Please design the insulation between the supply winding and the output winding of a control transformer. It must hold 2.5 kV for a minute and work at 120 °C.

It goes over the finished supply winding. Measured from the coil's centre, that winding's flat sides lie at 32.9 mm, its bowed ends reach 47.5 mm, and its corners have a radius of 10.9 mm. The bobbin's flanges are 60.2 mm apart. Taped margins keep the supply winding 6 mm from each flange and the output winding 5 mm. Creepage from one winding to the other must be at least 10 mm.

The output winding is wound straight on top, under tension. At most 1 mm of build can be spared. Varnish is drawn through the coil afterwards. One per transformer, 10,000 a year.

Creepage decides the width. The path runs up one margin, over the barrier's edge and down the other margin: 6 + 0.6 + 5 = 11.6 mm. That holds only if the barrier reaches both flanges, so it is the full 60.2 mm high. If it stopped 2 mm short at a flange, the path there would lose 4 mm and fail.

It is wound in place from polyester film and aramid paper, so it follows the bowed ends and rounded corners without a seam to align. The film is a continuous sheet against breakdown; the paper takes up varnish.

Its build is 0.6 mm. The test then stresses it at 2.5 / 0.6 = 4.2 kV/mm, modest for these materials, and 0.4 mm of the permitted build is left.

CAD program (CadQuery, mm):

```python
"""Barrier."""

from itertools import accumulate, pairwise
from math import cos, radians, sin
import cadquery as cq

LEG = 22.2
WINDOW_H = 3 * LEG
PACK_T, PACKS = 2.6, 27  # five sheets a pack, at a stacking factor of 0.96
STACK = PACKS * PACK_T
LINER_T = 0.25
WINDOW_PLAY = 0.5  # lets the joints of the core close
BOBBIN_H = WINDOW_H - 2 * LINER_T - WINDOW_PLAY
BORE_X, BORE_Y = STACK + 0.4, 2 * LEG + 0.4
TUBE_X = BORE_X + 3.6
TUBE_Y = BORE_Y + 3.2
TUBE_R = 2
FLANGE_T = 2.7
COIL_H = BOBBIN_H - 2 * FLANGE_T
BUILDS, BOWS = (8.9, 0.6, 3.6, 0.2, 3.6, 0.4), (0, 8, 8, 12, 12, 16, 16)
PRIMARY, BARRIER, INNER, INTERLEAF, OUTER, WRAP = pairwise(zip(accumulate(BUILDS, initial=0), BOWS))


def coil_outline(build, bow):
    x, y, r, bow = TUBE_X / 2 - TUBE_R, TUBE_Y / 2 - TUBE_R, TUBE_R + build, radians(bow)
    tip_x, tip_y = x + r * cos(bow), y + r * sin(bow)
    outline = cq.Workplane("XY").moveTo(-x, y + r)
    for s in 1, -1:
        outline = outline.lineTo(s * x, s * (y + r))
        outline = outline.tangentArcPoint((s * tip_x, s * tip_y), relative=False)
        if bow:
            outline = outline.tangentArcPoint((s * tip_x, -s * tip_y), relative=False)
        else:
            outline = outline.lineTo(s * tip_x, -s * tip_y)
        outline = outline.tangentArcPoint((s * x, -s * (y + r)), relative=False)
    return outline.close()


faces = BARRIER
height = COIL_H

layer = (
    coil_outline(*faces[1])
    .extrude(height / 2, both=True)
    .cut(coil_outline(*faces[0]).extrude(height / 2, both=True))
)

result = layer
```
